Two large joints in each robot need a ring that fixes a cast port to a round spigot and can be undone from outside; that makes 3,000 rings a year. Take the port's face as zero. The port has a 108 mm recess, just over 2 mm deep, eight M5 threads on a 62 mm radius at 36, 72, 108, 144, 216, 252, 288 and 324°, and a 3 mm pin at 90° on the same radius. The spigot, 136.92 mm across, starts at 10 mm, with 24 radial M4 threads at 15.6 mm and a hole for a 3 mm pin at radius 64 mm and 7.5°. A rubber band of 148 mm outside diameter will cover the screws. The joint's housing, which turns against the ring, starts at 21 mm, and the ring must end short of it. The joint passes 581 N m about its axis in an emergency stop.

Everything here is round or on a circle, so the ring is turned and then drilled. The 10 mm flange sinks the M5 heads below its face, clear of the spigot. At 62 mm radius 581 N m puts 1.17 kN on each screw. By friction of 0.15 that asks 7.8 kN of preload, or 550 MPa in an M5, so the screws must be class 10.9 or better, and I choose 7075-T6 to bear their heads.

The collar is only 4 mm thick, 145 mm outside and 137 mm inside. The 24 countersunk screws can therefore draw it down onto the spigot and take up the play; each carries 353 N. The 1.5 mm step outside the collar leaves room for the band. A 2 mm pilot, with 0.04 mm of play on the radius, centres the ring without fighting the port's pin. A pressed pin in the flange clocks the spigot.

The part in build123d (millimetres):

```python
"""Large coupling ring. Screwed to a port; a dowel in its flange clocks a spigot, and radial screws pull its thin collar onto it."""

import math
from types import SimpleNamespace
from build123d import *

CLEAR = {2: 2.4, 3: 3.4, 4: 4.5, 5: 5.5, 6: 6.6, 10: 11}
COUNTERBORE = {3: 6, 4: 8, 5: 9.5, 6: 11}
SUNK_HEAD, SINK = 2.24, 0.2  # ISO 10642 head over thread diameter; depth of the head under the surface
SLIP = 0.02
LEAD_IN = 0.5
DOWEL_D = 3
SPIGOT_PLAY = 0.04  # on the radius; a coupling ring's radial screws pull its thin collar down on the spigot
RADIAL_SINK = {3: 6.3, 4: 8.4}
ARM_SET = SimpleNamespace(name="Arm", shaft=17.5, flats=32.5, groove=33, clip=1.5, nose=16, bore=14.5, tube=12.5, tube_bore=11, steady=16, opening=25,
                          hub=21, teeth=32.7, root=6.5, catch=36, sensor="iC-MU", pole=1.28, pairs=64, sensor_gap=1.2, chip=24.28, magnet=(20, 28), columns=49, board=53, hatch=11, keyhole=8.5, feeds=3, contact=16,
                          spring_w=4, spring_h=7, shim=22.5, coax={"tube": (2, 33, 90), "branch": (9, 33, 90)},
                          plugs={"tube": (2, 23), "branch": (24, 3), "in": (19, 25), "out": (19, 17), "motor": (-19, -23), "brake": (-31, 19), "encoder": (35, -13), "link": (34, -10)})
WRIST_SET = SimpleNamespace(name="Wrist", shaft=12, flats=22.5, groove=22.9, clip=1.2, nose=11, bore=9.5, tube=8.5, tube_bore=7, steady=11.5, opening=18,
                            hub=15.5, teeth=24.7, root=5, catch=28, sensor="iC-MU200", pole=2, pairs=32, sensor_gap=1.5, chip=18.37, magnet=(14.5, 22.25), columns=36, board=40, hatch=8, keyhole=7, feeds=2, contact=10,
                            spring_w=3, spring_h=4, shim=15, coax={"tube": (25, 24, 0), "branch": (25, 18.5, 0)},
                            plugs={"tube": (3, 19), "branch": (16, 3), "in": (16, 22), "out": (16, 14), "motor": (-17, -14), "brake": (-24, 12), "encoder": (26, -6.6), "link": (26.5, -8)})
COLUMN_ANGLES = (60, 180, 300)
BOARD_T, LOWER_POST, MIDDLE_POST = 1.6, 15, 8
ENCODER_Z = LOWER_POST
DRIVE_Z = ENCODER_Z + BOARD_T + MIDDLE_POST
STACK_TOP = DRIVE_Z + BOARD_T


def module(**sizes):
    """The sizes of one joint module, with the heights that follow from its stack."""
    j = SimpleNamespace(**sizes)
    j.rated = min(j.gear_nm, round(j.motor_nm * j.ratio * GEAR_EFFICIENCY))
    j.collar = j.neck - BAND_T
    j.foot = j.flange - j.out
    j.mouth = j.foot + j.band
    j.face = j.mouth - SEAM_GAP
    j.race = j.face + j.screw + 1
    j.back = j.race + j.gear_l
    j.seat = j.back + j.cover_t
    j.coil = j.seat + 1.5
    j.stack_z = j.coil + (j.motor_l - j.stack) / 2
    j.ceiling = j.coil + j.motor_l + 1.5
    j.deck = j.ceiling + j.deck_t
    j.front_z, j.rear_z = j.face - 4, j.seat - SEAL_W - 1 - BEARING_W
    j.well_z = j.deck + j.post + (STACK_TOP if j.cap_r == j.set.columns else 0)
    return j


BAND_T = 1.5
SEAM_GAP = 0.5
PILOT_L = 2
BEARING_W = 7
SEAL_W = 4
GEAR_EFFICIENCY = 0.75
PORT_ANGLES = (36, 72, 108, 144, 216, 252, 288, 324)  # a circle of ten, less those at 0 and 180 degrees
LARGE = module(name="Large", set=ARM_SET, radius=76, belly=8, neck=74, out=104.8, branch=77, top=97, shoulder=11, blend=10, disc=54,
               seam=(48, 22), trim=(61.5, 15.5), flange=10, band=11, cap_r=64, cap_angles=(45, 135, 225, 315), cap_screw=4, post=75,
               spigot=68.5, pilot=54, port_r=62, port_l=14, radial=4, radial_l=12, radial_n=24, radial_z=5.6, key_r=64, room=73, pocket=28,
               size=32, ratio=120, gear=71, gear_l=32, gear_r=66, gear_n=12, screw=5, long=50, split=58, teeth=40.5,
               out_r=50, out_n=16, out_l=14, shaft=25, hollow=18, bearing=32.5, seal=29, cover_t=6, deck_t=9,
               stator=57.5, air=43.5, rotor=36, stack=25, motor_l=38, rim=2.8, slots=24, poles=28, lead_r=51,
               motor_nm=3.2, gear_nm=281, peak=353, speed=120, amps=15, slip_nm=4.8, gauge=0.7, thrust=250)
SMALL = module(name="Small", set=WRIST_SET, radius=45, belly=9, neck=43, out=58.5, branch=47.5, top=69, shoulder=9, blend=8, disc=30,
               seam=(32.5, 19), trim=(41, 12.5), flange=3.5, band=9, cap_r=36, cap_angles=COLUMN_ANGLES, cap_screw=3, post=25,
               spigot=39, pilot=29, port_r=34.5, port_l=8, radial=3, radial_l=8, radial_n=12, radial_z=4.6, key_r=36, room=42.5, pocket=18,
               size=17, ratio=100, gear=40, gear_l=20, gear_r=37, gear_n=12, screw=3, long=30, split=32, teeth=21.5,
               out_r=27, out_n=16, out_l=12, shaft=12.5, hollow=9.5, bearing=18.5, seal=16, cover_t=4, deck_t=6,
               stator=30, air=21.5, rotor=16.5, stack=10, motor_l=19, rim=1.8, slots=18, poles=20, lead_r=28,
               motor_nm=0.5, gear_nm=51, peak=54, speed=180, amps=3, slip_nm=0.5, gauge=0.3, thrust=70)
DOWN = (Align.CENTER, Align.CENTER, Align.MAX)
FLIP = Rot(180, 0, 0)


def polar(r, angle):
    return r * math.cos(math.radians(angle)), r * math.sin(math.radians(angle))


def spaced(n, half=True):
    return [(k + half / 2) * 360 / n for k in range(n)]


def circle_of(r, angles, z=0, down=False):
    """Places on a circle, looking up or down."""
    return [Pos(*polar(r, a), z) * (FLIP if down else Location()) for a in angles]


def spokes_of(r, angles, z):
    """Places on a cylinder, looking outward."""
    return [Rot(0, 0, a) * Pos(r, 0, z) * Rot(0, 90, 0) for a in angles]


def broken(corners):
    """An outline in which each corner (r, z, c) is chamfered by c."""
    points = []
    for before, here, after in zip(corners[-1:] + corners, corners, corners[1:] + corners[:1]):
        for other in (before, after) if len(here) == 3 else ():
            share = here[2] / math.dist(here[:2], other[:2])
            points.append((here[0] + (other[0] - here[0]) * share, here[1] + (other[1] - here[1]) * share))
        if len(here) == 2:
            points.append(here)
    return points


def half_section(corners):
    """The sketch of a turned piece, from (r, z) corners."""
    with BuildSketch(Plane.XZ) as section:
        with BuildLine():
            Polyline(*broken(corners), close=True)
        make_face()
    return section.sketch


def drill(places, d, depth):
    with Locations(*places):
        Cylinder(d / 2, depth, align=DOWN, mode=Mode.SUBTRACT)


def counterbore(places, d, depth):
    drill(places, CLEAR[d], depth)
    drill(places, COUNTERBORE[d], d + SINK)


def sink_diameter(d):
    return SUNK_HEAD * d + 2 * SINK


def countersink(places, d, depth, across=None):
    across = across or sink_diameter(d)
    drill(places, CLEAR[d], depth)
    with Locations(*[p * Pos(0, 0, 0.05) for p in places]):
        Cone(d / 2, across / 2 + 0.05, (across - d) / 2 + 0.05, align=DOWN, mode=Mode.SUBTRACT)


def radial_places(j, r, z):
    return spokes_of(r, spaced(j.radial_n, False), z)


def key_place(j, z=0):
    """The dowel that clocks a spigot in its coupling ring, midway between two radial screws"""
    return circle_of(j.key_r, spaced(j.radial_n)[:1], z)[0]


def coupling_section(j):
    """The pilot's play takes up the scatter of its distance from the dowel; the arm is calibrated once the screws are tight"""
    top, bore, pilot = j.flange + j.band - 0.3, j.pilot - 2.5, j.pilot - SPIGOT_PLAY
    return [(bore, -PILOT_L, LEAD_IN), (pilot, -PILOT_L, LEAD_IN), (pilot, 0), (j.neck, 0, 0.4), (j.neck, j.flange), (j.collar, j.flange),
            (j.collar, top), (j.spigot, top, LEAD_IN), (j.spigot, j.flange), (bore, j.flange, LEAD_IN)]


j = LARGE

with BuildPart() as coupling:
    revolve(half_section(coupling_section(j)), Axis.Z)
    (countersink if j is SMALL else counterbore)(circle_of(j.port_r, PORT_ANGLES, j.flange), j.screw, j.flange)
    drill([Pos(0, j.port_r, j.flange)], DOWEL_D + SLIP, j.flange)
    drill([key_place(j, j.flange)], DOWEL_D - SLIP, j.flange)
    countersink(radial_places(j, j.collar, j.flange + j.radial_z), j.radial, j.collar - j.spigot + 0.5, RADIAL_SINK[j.radial])

result = coupling.part
```
